- Half of the fold in a drone's spray boom. Two identical pieces face each other, one on the inner tube and one on the outer.
- Datum: the upright pivot axis, where it crosses the boom's axis.
- Boom tube: carbon, 18 mm outside, permanently fixed. Its end stands 16 mm from the pivot.
- On the pivot is an M4 hand screw, 0.7 mm pitch, with a lock nut 7 mm across flats. The nut must not turn, and the screw stays in when the boom folds.
- Motion: 0 to 90 degrees rearward, by hand, held firmly at both ends.
- Load: a 20 N push from any side, 358 mm beyond the pivot, makes 7.2 N m.
- Wet, with crop spray and grit.
- 400 a year.

Friction under a hand screw won't hold 7.2 N m, so the fold needs a positive catch. Each piece ends in a half lap. A 3 mm pin pressed into one lap stands 2 mm deep in a hole of the other. Two such holes, 90 degrees apart and 9.5 mm from the pivot, hold the boom spread or folded. The pin sees 7.2 / 0.0095 = 760 N, or 107 MPa of shear. A push up or down pulls the screw with 7.2 / 0.0135 = 530 N.

One corner of the lap is rounded so that it can swing. The other stays square and stops the boom when it is straight.

The back is flat, 12 mm from the lap's face, with a channel 7.1 mm wide and 2 mm deep that keys the nut.

Being mostly round, it is turned from 6061, 27 mm at the fold and 23 mm round the tube, which is bonded in. Lap, holes and channel are then milled.

The part in build123d (millimetres):

```python
"""Boom knuckle. Half of a boom's fold; the pivot lies along x. The square corner is the stop; the inner half gets the catch pin"""

from build123d import *

BOND = 0.1
INDEX_D = 3
INDEX_L = 8
PIN_PRESS = 0.02
BOOM_D = 18
KNUCKLE_D, KNUCKLE_NECK_D, KNUCKLE_BLEND, KNUCKLE_L, KNUCKLE_FLOOR, KNUCKLE_FLAT, KNUCKLE_ROUND, KNUCKLE_HOLE = 27, 23, 20, 41, 16, 12, 15.5, 4.1
NUT_WAY_W = 7.1
NUT_WAY_FLOOR = 10
CATCH_R = 9.5
CATCH_OUT = 2
CATCH_D = 3.2
CATCH_DEPTH = 3
DOWN = (Align.CENTER, Align.CENTER, Align.MAX)


def half_section(outside, inside=()):
    """The half section of a turned piece; both lists are (diameter, z), from low to high."""
    inside = inside or [(0, outside[0][1]), (0, outside[-1][1])]
    with BuildSketch(Plane.XZ) as sketch:
        Polygon(*[(d / 2, z) for d, z in [*outside, *inside[::-1]]], align=None)
    return sketch.sketch


KNUCKLE_OUTSIDE = [(KNUCKLE_NECK_D - 1, -KNUCKLE_L), (KNUCKLE_NECK_D, 0.5 - KNUCKLE_L), (KNUCKLE_NECK_D, -KNUCKLE_BLEND), (KNUCKLE_D, -KNUCKLE_D / 2), (KNUCKLE_D, KNUCKLE_D / 2)]
CATCHES, CATCH_PIN = [(0, CATCH_R), (CATCH_R, 0)], (0, -CATCH_R)  # y and z in the lap
KNUCKLE_INSIDE = [(BOOM_D + BOND + 0.8, -KNUCKLE_L), (BOOM_D + BOND, 0.4 - KNUCKLE_L), (BOOM_D + BOND, -KNUCKLE_FLOOR), (0, -KNUCKLE_FLOOR), (0, KNUCKLE_D / 2)]

half = KNUCKLE_D / 2
with BuildPart() as part:
    revolve(half_section(KNUCKLE_OUTSIDE, KNUCKLE_INSIDE), Axis.Z)
    with Locations((0, 0, -half)):
        Box(KNUCKLE_D, KNUCKLE_D, KNUCKLE_D, align=(Align.MIN, Align.CENTER, Align.MIN), mode=Mode.SUBTRACT)
    with BuildSketch(Plane.YZ):
        with Locations((half - KNUCKLE_ROUND, half - KNUCKLE_ROUND)):
            Rectangle(KNUCKLE_D, KNUCKLE_D, align=Align.MIN)
            Circle(KNUCKLE_ROUND, mode=Mode.SUBTRACT)
    extrude(amount=half, both=True, mode=Mode.SUBTRACT)
    split(bisect_by=Plane.YZ.offset(-KNUCKLE_FLAT))
    with Locations(Plane.YZ):
        Hole(KNUCKLE_HOLE / 2)
        with Locations((0, 0, -NUT_WAY_FLOOR)):
            Box(KNUCKLE_D, NUT_WAY_W, half, align=DOWN, mode=Mode.SUBTRACT)
        with Locations(*CATCHES):
            CounterSinkHole(CATCH_D / 2, CATCH_D / 2 + 0.3, CATCH_DEPTH, 90)
        with Locations(CATCH_PIN):
            CounterBoreHole(INDEX_D / 2 - 0.1, (INDEX_D - PIN_PRESS) / 2, INDEX_L - CATCH_OUT, INDEX_L)

result = part.part
```
